A drone's spray tank is moulded in HDPE with a 3 mm wall, and it needs a threaded neck to fill through. Two tanks per machine, so 240 necks a year.

Datum: the tank's flat top. There is a 42 mm hole, in a flat area 65 mm across. The joint must stay tight for the tank's life against pesticide, with 8 kg of liquid slopping below.

The cap is acetal with an M46 × 1.5 internal thread, which runs from 1.5 to 7.8 mm above the datum. Its rim, 54 mm outside, should come to a stop 1.5 mm above the datum. Its inner face is then at 10.2 mm, with a 1.5 mm gasket under it that wants 0.3 mm of squeeze. Filling spouts are up to 30 mm across.

The neck has to become one with the tank, so it is HDPE too and is spin-welded on. A round part suits that, and 240 a year are turned from thick tube without a mould.

A spigot of 41.6 mm drops 5 mm into the hole and centres the neck while it spins. The 52 mm flange, 1.5 mm thick, gives a weld ring 5 mm wide. Its top is also the stop for the cap's rim, so a strong hand cannot crush the gasket.

The top stands at 9 mm: 10.2 less a gasket of 1.2 mm when squeezed. The M46 × 1.5 thread starts at 3.9 mm, above a 43.8 mm relief where the tool runs out. The 37 mm bore passes the spout with room for air, and leaves 3.4 mm of wall at the relief.

The part in CadQuery (millimetres):

```python
"""Filler neck."""

import cadquery as cq

FILLER_HOLE = 42
FILLER_BORE = 37
FILLER_D = 46
FILLER_H = 9

NECK_OUTSIDE = [(FILLER_HOLE - 1.4, -5), (FILLER_HOLE - 0.4, -4.5), (FILLER_HOLE - 0.4, 0), (52, 0), (52, 1.5), (FILLER_D - 2.2, 1.5), (FILLER_D - 2.2, 3.9),
                (FILLER_D, 3.9), (FILLER_D, FILLER_H - 1), (FILLER_D - 2, FILLER_H)]


def lathe(section):
    """Revolves a half section of (diameter, height) about z."""
    return cq.Workplane("XZ").polyline([(d / 2, h) for d, h in section]).close().revolve(360, (0, 0), (0, 1))


result = lathe([(FILLER_BORE, NECK_OUTSIDE[0][1]), *NECK_OUTSIDE, (FILLER_BORE, FILLER_H)])
```
